In a robot's wrist joint this part passes the gear's torque to the next link: 28 Nm at peak, 54 Nm in a hard stop. Positions in mm from the next link's port face, plus toward the gear.
- Gear ring: 50 diameter, front face at −0.3, with eight M3 threads behind it on a 44 circle, from 0°.
- Shaft bearing 20 × 32 × 7 at −7.3 to −0.3, with a 1 mm wave washer in front.
- Next link's port: bore 65, 9 deep; eight countersunk radial M3 holes at −3.8, from 22.5°; a 3.1 notch at 0° for a 3 mm pin at −3.
- Gear housing: bore 70, its end at 1.2; a sealing ring of 69.2 bore must be centred in the gap.
- Wire tube: turned to 12.6 at its end, which lies at −14.3; it must turn with this part.
- A wire clip needs an M3 thread at radius 28.9, 180°.

All the fits are round and on one axis, so this is a turned part with drilled holes. A 64.92 mm spigot enters the port, and a recess of 50 mm centres it on the gear ring. In the middle a 32 mm pocket, 8 mm deep from the gear's face, takes bearing and wave washer.

Eight M3 screws pull it onto the gear, their heads sunk 3.3 mm. Eight blind radial threads, 6 mm deep, hold the next link: in a hard stop each sees 54/0.0325/8 = 208 N. The M3 threads are why I choose 7075 over a softer alloy. A pressed pin at 0° sets the angle.

A 69 mm rim crosses the seam and enters the housing by 1.3 mm, which centres the sealing ring. In front, a 36 mm nose surrounds the wire tube, with two M3 threads at right angles for set screws that clamp it.

The part in FreeCAD (millimetres):

```python
"""Small output flange. The next link's port face is at z = -46.7, and +z points to the gear."""

import math
import FreeCAD as App
import Part
from FreeCAD import Vector

SLIP = 0.015  # off a pilot
SPIGOT_PLAY = 0.04  # off a spigot in a housing's bore
PRESS = 0.01
LEAD_IN = 0.5
PITCH = {2: 0.4, 3: 0.5, 4: 0.7, 5: 0.8, 6: 1, 8: 1.25}
CLEAR_D = {2: 2.4, 3: 3.4, 4: 4.5, 5: 5.5, 6: 6.6, 8: 9}
COUNTERBORE_D = {3: 6, 4: 8, 5: 9, 6: 11}


class PIN:  # clocks a coupling
    d, length, proud, back = 3, 8, 3.5, 3


class SMALL_PORT:
    bore, band, screws, m, count = 32.5, 8, 3.8, 3, 8


class SMALL:
    port, seam = SMALL_PORT, -46.7
    # strain wave unit, size 14, with its crossed roller bearing
    gear, gear_face = 35, -47
    spline, spline_screws = 25, 22
    # frameless motor and hollow shaft
    bearing, tube, nose = (10, 16), (5.5, 6.5), -61


BEARING_WIDTH = 7
PRELOAD = 1  # room of the wave washer at the front bearing


class TUBE_SEAT:  # the wire tube's turned ends and its set screws
    skim, screws, angles = 0.2, 3, (112.5, 202.5)


def pos(x, y, z):
    return App.Placement(Vector(x, y, z), App.Rotation())


def rot(axis, angle):
    return App.Placement(Vector(0, 0, 0), App.Rotation(axis, angle))


ALONG_X = rot(Vector(0, 1, 0), 90)
FLIP = rot(Vector(1, 0, 0), 180)


def up(z):
    return pos(0, 0, z)


def polar(r, angle):
    return r * math.cos(math.radians(angle)), r * math.sin(math.radians(angle))


def spaced(count, shift=0.0):
    return [360 * (k + shift) / count for k in range(count)]


def circle_of(r, angles, z, turn):
    return [pos(*polar(r, a), z) * turn for a in angles]


def radial(r, angle, z):
    """A place on a round wall, +z outward."""
    return rot(Vector(0, 0, 1), angle) * pos(r, 0, z) * ALONG_X


def coupling_places(port, r):
    return [radial(r, a, -port.screws) for a in spaced(port.count, 0.5)]


def chamfered(profile):
    """The corners of a profile of (r, z) or (r, z, chamfer)."""
    corners = []
    for k, (r, z, *size) in enumerate(profile):
        for other in (profile[k - 1], profile[(k + 1) % len(profile)]) if size else ():
            share = size[0] / math.hypot(other[0] - r, other[1] - z)
            corners.append((r + (other[0] - r) * share, z + (other[1] - z) * share))
        if not size:
            corners.append((r, z))
    return corners


def section(profile):
    """A half section, to be revolved about z."""
    points = [Vector(-r, 0, z) for r, z in chamfered(profile)]
    return Part.Face(Part.makePolygon(points + points[:1]))


def drill(part, places, d, depth):
    hole = Part.makeCylinder(d / 2, depth + 0.1, Vector(0, 0, -depth))
    return part.cut([hole.transformed(place.toMatrix()) for place in places])


def tap_blind(part, places, m, depth):
    part = drill(part, places, m, depth)
    return drill(part, places, m - PITCH[m], depth + 2 * PITCH[m])


def counterbore(part, places, m, head_depth, depth):
    part = drill(part, places, COUNTERBORE_D[m], head_depth)
    return drill(part, places, CLEAR_D[m], depth)


def spigot_holes(part, port, frame):
    """Blind threads round a spigot, and the seat of the clocking pin."""
    places = [frame * p for p in coupling_places(port, port.bore)]
    part = tap_blind(part, places, port.m, 2 * port.m)
    return drill(part, [frame * radial(port.bore, 0, -PIN.back)], PIN.d - 2 * PRESS, PIN.length - PIN.proud + 1)


def spigot(port, z):
    return [(port.bore - SPIGOT_PLAY, z - port.band, LEAD_IN), (port.bore - SPIGOT_PLAY, z)]


def output_flange_profile(s):
    top, end, pocket = s.seam + 2.5, s.seam - s.port.band, s.gear_face - BEARING_WIDTH - PRELOAD
    outer, bore = s.bearing[1], s.tube[1] - TUBE_SEAT.skim + SLIP
    return [(bore, s.nose, 0.3), (outer + 2, s.nose, 1), (outer + 2, end), *spigot(s.port, s.seam), (s.gear - 0.5, s.seam), (s.gear - 0.5, top, 0.3),
            (s.spline, top, LEAD_IN), (s.spline, s.gear_face), (outer, s.gear_face, LEAD_IN), (outer, pocket), (bore, pocket, LEAD_IN)]


def tube_screw_places(s, r):
    return [radial(r, a, s.nose + TUBE_SEAT.screws) for a in TUBE_SEAT.angles]


def nose_wall(s):
    """The mouths of the set screws' threads, and their length."""
    return tube_screw_places(s, s.bearing[1] + 2), s.bearing[1] + 2.5 - s.tube[1]


def bus_clip_place(s):
    """On the flange's face, opposite the clocking pin; +x points to the axis."""
    return pos(3.6 - s.port.bore, 0, s.seam - s.port.band) * FLIP


def flange_screw_places(s, z):
    return circle_of(s.spline_screws, spaced(s.port.count), z, FLIP)


s = SMALL

part = section(output_flange_profile(s)).revolve(Vector(0, 0, 0), Vector(0, 0, 1), 360)
part = counterbore(part, flange_screw_places(s, s.seam - s.port.band), s.port.m, s.port.m + 0.3, s.port.band)
part = spigot_holes(part, s.port, up(s.seam))
mouths, length = nose_wall(s)
part = drill(part, mouths, 3, length)
part = tap_blind(part, [bus_clip_place(s)], 3, 6)

result = part
Part.show(result)
```
